Two circuit boards in a rover are to be wired and tested on the bench, then put into the hull together. Datum: the hull's floor at the rover's centre; x forward, y left, mm.

- Drive board: 56 x 140, centred at (-10, 0), M3 screws at 23.5 either way in x, and at 0 and ±65.5 in y.
- Computer: 65 x 30, centred at (54, 0), M2.5 screws on a 58 x 23 rectangle.
- Both boards' undersides lie at height 7.5. Soldered pins need 4 below them; neither board has any over the floor's pins.
- The floor has M4 screws from below at (-10, ±80) and (70, ±24), reaching 8 above it, and 3 mm pins, 5 high, at (-10, 0) and (58, 0).
- Room: x -43 to 87.5, y ±102; beyond x 68 the drive motors' backs leave only ±93.
- The boards weigh under 0.15 kg; shocks reach ten times that. Some damp. 100 a year.

What the boards need is a set of posts at the right places, so the tray is a thin sheet that ties them together. It is 2.5 mm thick, which leaves 5 mm under the boards for soldered pins. Two windows under the drive board save material and printing time.

I print it flat in ASA with the bosses up, without supports. Ten bosses, 7.5 mm high, take heat-set inserts for the two boards. The four floor screws reach 8 mm up, so their posts are 11 mm high, with inserts from below; they stand outside the boards' edges, where that height is free.

The floor's pins pass through the sheet and end 2.5 mm below the boards. One has a round hole and the other a slot that points at it, so the tray is located even if the print shrinks. The shocks, about 15 N in all, are small for four M4 screws.

CAD program (build123d, mm):

```python
"""Board tray."""

import math
from build123d import *

INSERT_HOLE = {2.5: 3.5, 3: 4, 4: 5}
INSERT_L = {2.5: 4, 3: 5, 4: 8}
DOWEL_HOLE, DOWEL_FLOAT, DOWEL_DEPTH = 3.2, 1.4, 6  # hole and slot for the floor's pins, cut right through the sheet
LEAD_IN = 0.5
CORNER_R = 4
POST_D = 11
TRAY_DOWELS = [(-10, 0), (58, 0)]
TRAY_T, TRAY_BOSS_H, TRAY_POST_H = 2.5, 7.5, 11
TRAY_SCREWS = [(-10, 80), (-10, -80), (70, 24), (70, -24)]
BOARD_X = -10
BOARD_L = 56
BOARD_W = 140
BOARD_HOLES = [(x, y) for x in (23.5, -23.5) for y in (65.5, 0, -65.5)]
COMPUTER_X = 54
COMPUTER_L = 65
COMPUTER_W = 30
COMPUTER_HOLES = [(x, y) for x in (29, -29) for y in (11.5, -11.5)]  # 58 x 23
LOW = (Align.CENTER, Align.CENTER, Align.MIN)
CUT = Mode.SUBTRACT


def turned(*points):
    """A solid of revolution about z through (radius, height) points."""
    return Solid.revolve(Face(Wire.make_polygon([(r, 0, z) for r, z in points])), 360, Axis.Z)


def insert_hole(d, depth=None):
    """The hole for a heat-set insert, with room for melt under it."""
    depth = depth or INSERT_L[d] + 1.5
    return turned((0, 0), (INSERT_HOLE[d] / 2, 0), (INSERT_HOLE[d] / 2, -depth), (0, -depth))


def dowel_holes(hole, slot):
    """A hole and a slot that points at it, up from z = 0, each with a lead-in."""
    along = math.degrees(math.atan2(slot[1] - hole[1], slot[0] - hole[0]))
    with BuildPart() as holes:
        for d, depth, taper in ((DOWEL_HOLE, DOWEL_DEPTH, 0), (DOWEL_HOLE + 2 * LEAD_IN, LEAD_IN, 45)):
            with BuildSketch():
                with Locations(hole):
                    Circle(d / 2)
                with Locations(slot):
                    SlotCenterToCenter(DOWEL_FLOAT, d, along)
            extrude(amount=depth, taper=taper)
    return holes.solids()


def frame(origin, up, x=None):
    """A place whose z axis points along up."""
    return Plane(origin, x_dir=x, z_dir=up).location


def under(points, z=0):
    """Places on a face that looks down."""
    return [frame((x, y, z), (0, 0, -1), (1, 0, 0)) for x, y in points]


def over(points, z=0):
    """Places on a face that looks up."""
    return [Pos(x, y, z) for x, y in points]


BOARD_SCREWS = [(BOARD_X + x, y) for x, y in BOARD_HOLES]
COMPUTER_SCREWS = [(COMPUTER_X + x, y) for x, y in COMPUTER_HOLES]

with BuildPart() as tray:
    with BuildSketch():
        with Locations((BOARD_X, 0)):
            RectangleRounded(BOARD_L, BOARD_W, CORNER_R)
            SlotCenterToCenter(2 * TRAY_SCREWS[0][1], POST_D + 3, 90)
            with GridLocations(0, BOARD_W / 2 - 6, 1, 2):
                RectangleRounded(BOARD_L - 20, BOARD_W / 2 - 20, CORNER_R, mode=CUT)
        with Locations((COMPUTER_X - 3, 0)):
            RectangleRounded(COMPUTER_L + 7, COMPUTER_W + 2, CORNER_R)
        with Locations((TRAY_SCREWS[2][0], 0)):
            SlotCenterToCenter(2 * TRAY_SCREWS[2][1], POST_D + 3, 90)
    extrude(amount=TRAY_T)
    with Locations(*BOARD_SCREWS):
        Cylinder(4, TRAY_BOSS_H, align=LOW)
    with Locations(*COMPUTER_SCREWS):
        Cylinder(3.4, TRAY_BOSS_H, align=LOW)
    with Locations(*TRAY_SCREWS):
        Cylinder(POST_D / 2, TRAY_POST_H, align=LOW)
    with Locations(*over(BOARD_SCREWS, TRAY_BOSS_H)):
        add(insert_hole(3), mode=CUT)
    with Locations(*over(COMPUTER_SCREWS, TRAY_BOSS_H)):
        add(insert_hole(2.5), mode=CUT)
    with Locations(*under(TRAY_SCREWS)):
        add(insert_hole(4), mode=CUT)
    add(dowel_holes(*TRAY_DOWELS), mode=CUT)

result = tray.part
```
